A small enclosure is needed beside each motor of a scanning stage, to join its leads to one cable. Measure u from the motor mount's rear face along the motor, y sideways from the motor's axis, z from the plate below.

The motor fills y up to 10. A plate passes overhead at z = 23, and a 2 mm lid must fit under it. The mount takes two M2.5 screws at (y 33, z 6) and (33, 15).

The board is 29.5 x 19 x 1 mm, at u 6 to 35.5, y 18 to 37, with M2 screws at (24, 21) and (24.5, 34). Its headers are surface-mounted, and their plugs rise 7.3 mm. Lid screws are M2, at (36.5, 40.5), (3.2, 40.5) and (20, 14).

Thin leads come from the motor side at u 31, from the far end at y 30 and through the mount at y 18. A 5 mm cable leaves opposite the motor at u 17.5. All arrive with plugs fitted, up to 16 mm wide. Eighty a year, indoors.

The fitted plugs settle the shape. A closed hole for the cable would have to pass a 16 mm plug, so every entry is a notch open to the lid: 3.5 mm for the thin leads, 7 mm for the cable. Each lead is laid in from above with a slit bush round it, and the lid closes the notch.

The box is milled from 6061-T6 flat bar, 40 x 33.5 x 18 mm, starting 0.5 mm from the motor. Its rim is at z = 19.5, so the lid ends at 21.5 mm, 1.5 mm below the moving plate.

Three walls are 2 mm thick. The wall at the mount is 5 mm, because the two M2.5 screws thread into it. The board lies on a solid seat at z = 6, which gives its M2 screws 4.5 mm of thread. On both sides of that seat the floor is relieved to 2 mm, which keeps metal off the rest of the board's underside. The seat itself, from u 17 to 27.5, runs under the cable's header at u 17.5. Pins soldered through the board would touch it there, so the headers must stay surface-mounted, and the board's underside needs to be free of bare copper over the seat.

CAD program (OpenSCAD, mm):

```openscad
/*
Junction box.

x is measured from the mount's front face and runs against u: x = -6.5 - u. y and z are the brief's;
y points to the left as one looks from the motor toward the mount.
*/

$fn = 96;
eps = 0.01;

PITCH = 0.4;  // M2
PLATE_R = 1;
MOUNT_T = 6.5;
BOX_L = 40;
BOX_Y = [10.5, 44];
BOX_Z = [1.5, 19.5];
BOX_WALL = 2;
BOX_END = 5;
BOX_R = 2.6;
BOX_FILLET = 1.6;
BOX_X = [-MOUNT_T - BOX_L, -MOUNT_T];
BOX_SCREWS = [[33, 6], [33, 15]];  // y, z
LID_SCREWS = [[-43, 40.5], [-9.7, 40.5], [-26.5, 14]];
LID_BOSS = 6;
JUNCTION_Z = 6;
JUNCTION_SCREWS = [[-30.5, 21], [-31, 34]];
MOTOR_HEADER = [-37.5, 21.5];
ENCODER_HEADER = [-38.5, 30];
STAGE_HEADER = [-24, 27.5];
WIRE_NOTCH = 3.5;
CABLE_NOTCH = 7;
SENSOR_WAY = 18;

x0 = BOX_X[0];
x1 = BOX_X[1];
y0 = BOX_Y[0];
y1 = BOX_Y[1];
z0 = BOX_Z[0];
z1 = BOX_Z[1];
inside = [x0 + BOX_WALL, x1 - BOX_END, y0 + BOX_WALL, y1 - BOX_WALL];
corner = LID_SCREWS[0];
front = LID_SCREWS[2];

module drill(d, depth) {
    translate([0, 0, -depth])
        cylinder(d = d, h = depth + eps);
}

// A blind thread, with its core hole two pitches deeper.
module tap(d, depth) {
    drill(d, depth);
    drill(d - PITCH, depth + 2 * PITCH);
}

// A rectangle by its sides.
module span(xa, xb, ya, yb, radius = 0) {
    if (radius > 0)
        offset(r = radius)
            translate([xa + radius, ya + radius])
                square([xb - xa - 2 * radius, yb - ya - 2 * radius]);
    else
        translate([xa, ya])
            square([xb - xa, yb - ya]);
}

// A notch along x, open at the top of the box.
module notch(length, size) {
    translate([-length / 2, -size / 2, z1 - size])
        cube([length, size, size + eps]);
}

module room() {
    // inner corners, then outer ones
    offset(r = -BOX_FILLET) offset(delta = BOX_FILLET)
        offset(r = BOX_FILLET) offset(delta = -BOX_FILLET)
            difference() {
                span(inside[0], inside[1], inside[2], inside[3]);
                span(x0, corner[0] + LID_BOSS / 2, corner[1] - LID_BOSS / 2, y1);
                span(front[0] - LID_BOSS / 2, front[0] + LID_BOSS / 2, y0, front[1] + LID_BOSS / 2);
            }
}

module relief() {
    span(inside[0], min([for (p = JUNCTION_SCREWS) p[0]]) - 3, inside[2], corner[1] - LID_BOSS / 2, BOX_R);
    span(front[0] + LID_BOSS / 2, inside[1], inside[2], inside[3], BOX_R);
}

difference() {
    translate([0, 0, z0])
        linear_extrude(z1 - z0)
            span(x0, x1, y0, y1, PLATE_R);

    translate([0, 0, JUNCTION_Z])
        linear_extrude(z1 - JUNCTION_Z + eps)
            room();

    // relief under the board, on both sides of its seat
    translate([0, 0, z0 + BOX_WALL])
        linear_extrude(JUNCTION_Z - z0 - BOX_WALL + eps)
            relief();

    for (p = LID_SCREWS)
        translate([p[0], p[1], z1])
            tap(2, 4.7);

    for (p = JUNCTION_SCREWS)
        translate([p[0], p[1], JUNCTION_Z])
            drill(2, JUNCTION_Z - z0 + eps);

    for (p = BOX_SCREWS)
        translate([x1, p[0], p[1]])
            rotate([0, 90, 0])
                drill(2.5, BOX_END + eps);

    // wire entries
    translate([x0 + BOX_WALL / 2, ENCODER_HEADER[1], 0])
        notch(2 * BOX_WALL, WIRE_NOTCH);
    translate([MOTOR_HEADER[0], y0 + BOX_WALL / 2, 0])
        rotate([0, 0, 90])
            notch(2 * BOX_WALL, WIRE_NOTCH);

    // sensor entry
    translate([-(MOUNT_T + BOX_END) / 2, SENSOR_WAY, 0])
        notch(MOUNT_T + BOX_END + BOX_WALL, WIRE_NOTCH);

    // cable entry
    translate([STAGE_HEADER[0], y1 - BOX_WALL / 2, 0])
        rotate([0, 0, 90])
            notch(2 * BOX_WALL, CABLE_NOTCH);
}
```
